Coins have to get from a tipping scoop inside a robot's coin box to its open palm outside. Up to 15 come at once, at most 25.75 mm across. Guests' fingers will follow them. One a year.

Datum: the point where the slide's underside passes the front of a 3 mm mounting plate, at mid width. The slide falls forwards at 15 degrees. The plate's window is 48.2 mm wide and reaches from the datum to 30.7 mm above it. The plate is stainless, and the slide will be welded into it.

Behind, the scoop's 42 mm wide lip comes to rest 16.7 mm back and 10.8 up, with its underside about 9.4 up. In front, the palm's hollow is a bowl of 52 mm radius, centred 131 mm ahead and 40 below. A slippery tape 42 mm wide will line the slide.

An open channel lets a guest see the money coming and lets us clear a stuck coin. I bend it from 1.21 mm stainless sheet, which stands up to beer and scratches without paint.

It is 48 mm wide outside, to fit the window, and 45.6 inside. That takes the tape and lets the scoop's lip drop between the sides. The sides are 12 mm high outside and 10.8 inside, four and a half times the thickness of a 2.4 mm coin.

The channel runs 20.5 mm back from the plate, which puts its end about 3 mm behind the scoop's lip, so no coin falls between them. Forwards it runs 117 mm. At 15 degrees that is 113 mm ahead, 18 mm short of the bowl's centre, and the coins' speed carries them on.

At the mouth the upper corners are cut off by 8 × 4 mm, and all edges are rounded on the polishing wheel, because fingers reach in there.

The part in CadQuery (millimetres):

```python
"""Coin chute, drawn level: +x runs forwards down the slide. The origin is the datum, on the underside at the front of the mounting plate."""

import cadquery as cq

CHUTE_L = 117
CHUTE_W = 48
CHUTE_H = 12
CHUTE_T = 1.21
CHUTE_TAIL = 20.5


def trough(width, z, radius):
    """Level bar along the whole chute, with its two lower edges rounded."""
    return (
        cq.Workplane("XY", origin=(-CHUTE_TAIL, 0, z))
        .box(CHUTE_TAIL + CHUTE_L, width, CHUTE_H, centered=(False, True, False))
        .edges("|X and <Z")
        .fillet(radius)
    )


# Bent sheet, with an inside radius of one thickness
t = CHUTE_T
chute = trough(CHUTE_W, 0, 2 * t).cut(trough(CHUTE_W - 2 * t, t, t))

corner = (
    cq.Workplane("XZ")
    .polyline([(CHUTE_L - 8, CHUTE_H), (CHUTE_L, CHUTE_H - 4), (CHUTE_L, CHUTE_H)])
    .close()
    .extrude(CHUTE_W, both=True)
)

result = chute.cut(corner)
```
